This frame links a robot's two columns to its chest, and a second one, turned round, does the same at the back. Seen from the columns' common centre, with heights above the floor, their outer sides are 65 mm to each side, with M5 slot nuts 10 mm ahead of centre and a 4 mm pin there at 1,060, which sets the height. The torso shell's flat inside lies 107 ahead and is clamped by four M5 at ±38, 915 and 1,045, through which a loaded screen pulls with up to 120 N each; in front an amplifier needs two M3 at ±41, 828, and at the back an 80 mm fan sits at 980 on a 71.5 square of M3 and a stop button with blocks 19.7 mm wide and 38 mm high reaches in at 1,085. The yearly number is 300.

A U of 3 mm aluminium sheet fits over both columns: its legs lie on their outer sides, 130 mm apart, and its web meets the shell's flat.

Front and back need different equipment, but one drilling pattern holds all of it, so a single piece serves twice. The web has a 76.4 mm opening for the fan, a 50 mm hole that clears the stop button's blocks, and pressed-in M5 nuts for the shell.

The upper nuts sit in the 42 mm band between those two openings. There 120 N, 28.5 mm from the leg, make 3,420 N mm, and beside the nut's hole that is about 65 MPa, a third of the sheet's yield.

Each leg has a slot at 1,060, open to its edge with a V-shaped mouth. The frame slides on from the front, over the pins, and stands at its height while two M5 a side are tightened at 770 and 1,085.

The model, in CadQuery:

```python
"""Chest frame."""

import cadquery as cq

WALL = 3
PAD_Y = 110
PLATE = 3
COLUMN_X = 55
COLUMN_W = 20
COLUMN_SIDE = COLUMN_X + COLUMN_W / 2
DATUM_PIN = (4, 20)
FRAME_PIN_Z = 1060
FRAME_LOW, FRAME_TOP, FRAME_BOLT_Z, FRAME_WINDOW = 740, 1115, (770, 1085), (50, 250, 10)
FRAME_Y = PAD_Y - WALL
SHELL_BOLT_X, SHELL_BOLT_Z = 38, (915, 1045)
FAN_Z = 980
FAN_P = 71.5
FAN_BORE = 76.4
STOP_Z = 1085
STOP_ROOM = 50
AMP_Z = 828
AMP_BOLTS = 82
CLEAR = {2: 2.4, 3: 3.4, 3.5: 3.8, 4: 4.5, 5: 5.5, 6: 6.6, 8: 9}
CLINCH = {3: (4.2, 6.3, 1.5), 4: (5.4, 7.9, 2), 5: (6.4, 8.7, 2)}  # hole, body, its height
SIDES = (1, -1)


def grid(a, b, centre=(0, 0)):
    return [(centre[0] + i * a / 2, centre[1] + j * b / 2) for i in SIDES for j in SIDES]


def channel_block(side, back, radius):
    """A block from the back to the ends of the legs, with its two back corners rounded."""
    return (
        cq.Workplane("XY", origin=(0, back, FRAME_LOW))
        .box(2 * side, -1 - back, FRAME_TOP - FRAME_LOW, centered=(True, False, False))
        .edges("|Z and <Y")
        .fillet(radius)
    )


SHELL_BOLTS = [(s * SHELL_BOLT_X, z) for s in SIDES for z in SHELL_BOLT_Z]
AMP_HOLES = [(s * AMP_BOLTS / 2, AMP_Z) for s in SIDES]
FAN_HOLES = grid(FAN_P, FAN_P, (0, FAN_Z))


def make_chest_frame():
    """One piece serves front (amplifier, screen) and back (fan, stop button)."""
    frame = channel_block(COLUMN_SIDE + PLATE, -FRAME_Y, 2 * PLATE).cut(
        channel_block(COLUMN_SIDE, PLATE - FRAME_Y, PLATE)
    )

    reach = 2 * COLUMN_SIDE
    width, height, radius = FRAME_WINDOW
    window = (
        cq.Workplane("YZ")
        .center(-FRAME_Y / 2, (FRAME_LOW + FRAME_TOP) / 2)
        .rect(width, height)
        .extrude(reach, both=True)
        .edges("|X")
        .fillet(radius)
    )
    holes_in_legs = (
        cq.Workplane("YZ")
        .pushPoints([(-COLUMN_W / 2, z) for z in FRAME_BOLT_Z])
        .circle(CLEAR[5] / 2)
        .extrude(reach, both=True)
    )
    pin_width = DATUM_PIN[0] + 0.2
    pin_slot = (
        cq.Workplane("YZ")
        .center(0, FRAME_PIN_Z)
        .slot2D(COLUMN_W + 1 + pin_width, pin_width)
        .extrude(reach, both=True)
    )
    pin_mouth = (
        cq.Workplane("YZ")
        .polyline([
            (0, FRAME_PIN_Z - DATUM_PIN[0]),
            (0, FRAME_PIN_Z + DATUM_PIN[0]),
            (-DATUM_PIN[0] - 1, FRAME_PIN_Z),
        ])
        .close()
        .extrude(reach, both=True)
    )
    frame = frame.cut(window).cut(holes_in_legs).cut(pin_slot).cut(pin_mouth)

    for d, points in (
        (3, AMP_HOLES + FAN_HOLES),
        (FAN_BORE, [(0, FAN_Z)]),
        (STOP_ROOM, [(0, STOP_Z)]),
        (CLINCH[5][0], SHELL_BOLTS),
    ):
        holes = (
            cq.Workplane("XZ", origin=(0, PLATE / 2 - FRAME_Y, 0))
            .pushPoints(points)
            .circle(d / 2)
            .extrude(2 * PLATE, both=True)
        )
        frame = frame.cut(holes)
    return frame


result = make_chest_frame()
```
